Inside a steel channel that stands in a robot's track loop, we need an inner wall. It takes the thrust of the track's tension screw and steadies the inner end of the idler axle.

Measure from midway between the axles, at axle height, in the track's middle plane.

- Channel: opens inboard, 120 mm high inside, from 62 mm behind to 80 mm ahead. Its outer wall's inner face is 29 mm outboard; its inside bends have a 4 mm radius. A window in the outer wall, 44 mm long and 58 mm high, lets spanners reach the tension screw; it is centred 42 mm ahead, at axle height.
- Tension screw: M8, along the middle plane, bearing 40 mm ahead. It pushes with up to 1.9 kN.
- Axle: 183 mm behind, sliding 45 mm forward and 8 mm back. Its round head, 24 mm in diameter, lies 29 to 43 mm inboard.
- Sliding yoke: its inner leg ends 29 mm inboard and must not rub.
- Frame bolts: six M6 behind this wall, at −46, 8 and 62 mm, ±42 mm high, tightened from outside.

Mud gets everywhere. Make it for 6,000 frames a year.

Two jobs at right angles suggest one bent plate: a long wall beside the yoke, and a short one across the channel for the screw. I use 4 mm S235, laser-cut, bent once, then welded in and coated with the channel.

The cross wall spans 60 mm. With the screw in its middle the moment is 1,900 × 60 / 4 = 28.5 N m. If only a strip 60 mm high worked, less the 9 mm hole, it would see about 210 MPa. But that strip's outer end meets the channel's window, where nothing holds it. Its half of the load, 950 N, must run along the wall's outer edge to the welds above and below the window, 58 mm apart. That makes 950 × 58 / 4 = 13.8 N m at most, and the 24.5 mm of steel between hole and edge sees about 210 MPa as well. Both figures stay below the 235 MPa at which S235 yields, and the welds along the wall's top and bottom take a share, so it holds, though with little to spare. Its outer corners are cut off by 5 mm to clear the channel's bends.

The long wall stands 31 mm inboard, 2 mm clear of the yoke. It runs back as an ear 64 mm high, with a slot 24.4 mm wide in which the axle's head slides. About 20 mm of steel stays above and below the slot.

Four 12 mm holes admit a driver to the bolts behind; the front two lie ahead of the cross wall.

The model, in build123d:

```python
"""Frame web of the left track. x and z are the brief's; y runs outboard from the robot's middle, so the track's middle plane lies at y = TRACK_Y."""

from functools import cache
from build123d import *

WAYS = (-1, 1)  # right, left
CLEAR = {3: 3.4, 4: 4.5, 5: 5.5, 6: 6.6, 8: 9}  # clearance holes for metric screws
WHEELBASE = 366
TRACK_Y = 223
AXLE_X = WHEELBASE / 2
FRAME_T, FRAME_IN, FRAME_OUT, FRAME_HALF = 4, 188, 256, 64
FRAME_X = (-62, 80)
FRAME_EARS = (-217, 136)
FRAME_BOLTS = [(x, z) for x in (-46, 8, 62) for z in (-42, 42)]
TENSION = (-8, 45)
THRUST_X = 40
AXLE_HEAD = 24


def side(y):
    """The plane at y, sketched in x and z; its normal is -y."""
    return Plane.XZ.offset(-y)


def front(x):
    """The plane at x, sketched in y and z; its normal is +x."""
    return Plane.YZ.offset(x)


def level(z):
    return Plane.XY.offset(z)


def beside(points, by, closed=True):
    """The corners of a line that runs parallel to points, by so much to their left."""
    corners, out = [Vector(p) for p in points], []
    for k, corner in enumerate(corners):
        ways = [(corner - corners[k - 1]).normalized(), (corners[(k + 1) % len(corners)] - corner).normalized()]
        if not closed and k in (0, len(corners) - 1):
            ways = [ways[k == 0]] * 2
        shift = (ways[0] + ways[1]) * (by / (1 + ways[0].dot(ways[1])))
        out.append((corner.X - shift.Y, corner.Y + shift.X))
    return out


def outline(plane, points, radius=0, inset=0):
    """A polygon on plane, moved in by inset, with round corners."""
    clockwise = sum(a[0] * b[1] - a[1] * b[0] for a, b in zip(points, points[1:] + points[:1])) < 0
    with BuildSketch(plane) as sketch:
        Polygon(*beside(points[::-1] if clockwise else points, inset), align=None)
        if radius:
            fillet(sketch.vertices(), radius)
    return sketch.sketch


def oblong(plane, length, width, at=((0, 0),), radius=None):
    """Slots, or rectangles with corners of that radius."""
    with BuildSketch(plane) as sketch:
        with Locations(*at):
            if radius is None:
                SlotOverall(length, width)
            elif radius:
                RectangleRounded(length, width, radius)
            else:
                Rectangle(length, width)
    return sketch.sketch


def rounds(plane, d, at=((0, 0),)):
    with BuildSketch(plane) as sketch:
        with Locations(*at):
            Circle(d / 2)
    return sketch.sketch


def folded(plane, points, t, r=None):
    """The section of a sheet t thick along the middle line points, bent at the inner radius r (t if left out)."""
    turns = [(Vector(b) - Vector(a)).cross(Vector(c) - Vector(b)).Z for a, b, c in zip(points, points[1:], points[2:])]
    faces = [beside(points, way * t / 2, False) for way in WAYS]
    with BuildSketch(plane) as section:
        with BuildLine():
            for way, face in zip(WAYS, faces):
                FilletPolyline(*face, radius=[(r or t) + t * (turn * way < 0) for turn in turns])
            for end in (0, -1):
                Line(faces[0][end], faces[1][end])
        make_face()
    return section.sketch


def span(u0, u1, v0, v1):
    return [(u0, v0), (u1, v0), (u1, v1), (u0, v1)]


def through(sketch, reach=400):
    """Cuts the sketch right through the piece that is being built."""
    extrude(sketch, reach, both=True, mode=Mode.SUBTRACT)


def adjuster_slot(y, x, width):
    """The slot in which a pin at x travels with the idler."""
    return oblong(side(y), TENSION[1] - TENSION[0] + width, width, [(x + sum(TENSION) / 2, 0)])


@cache
def make_frame_web():
    half, mid_y, end = FRAME_HALF - FRAME_T, FRAME_IN + FRAME_T / 2, FRAME_OUT - FRAME_T
    with BuildPart() as web:
        extrude(folded(level(-half), [(FRAME_X[0], mid_y), (THRUST_X, mid_y), (THRUST_X, end)], FRAME_T), 2 * half)
        extrude(outline(side(FRAME_IN + FRAME_T), span(FRAME_EARS[0], FRAME_X[0] + 20, -32, 32), 10), FRAME_T)
        for way in WAYS:
            through(outline(front(0), [(end - 6, way * (half + 1)), (end + 1, way * (half + 1)), (end + 1, way * (half - 6))]))
        through(adjuster_slot(0, -AXLE_X, AXLE_HEAD + 0.4))
        through(rounds(side(0), 12, FRAME_BOLTS[:4]))
        through(rounds(front(0), CLEAR[8], [(TRACK_Y, 0)]))
    return web.part


result = make_frame_web()
```
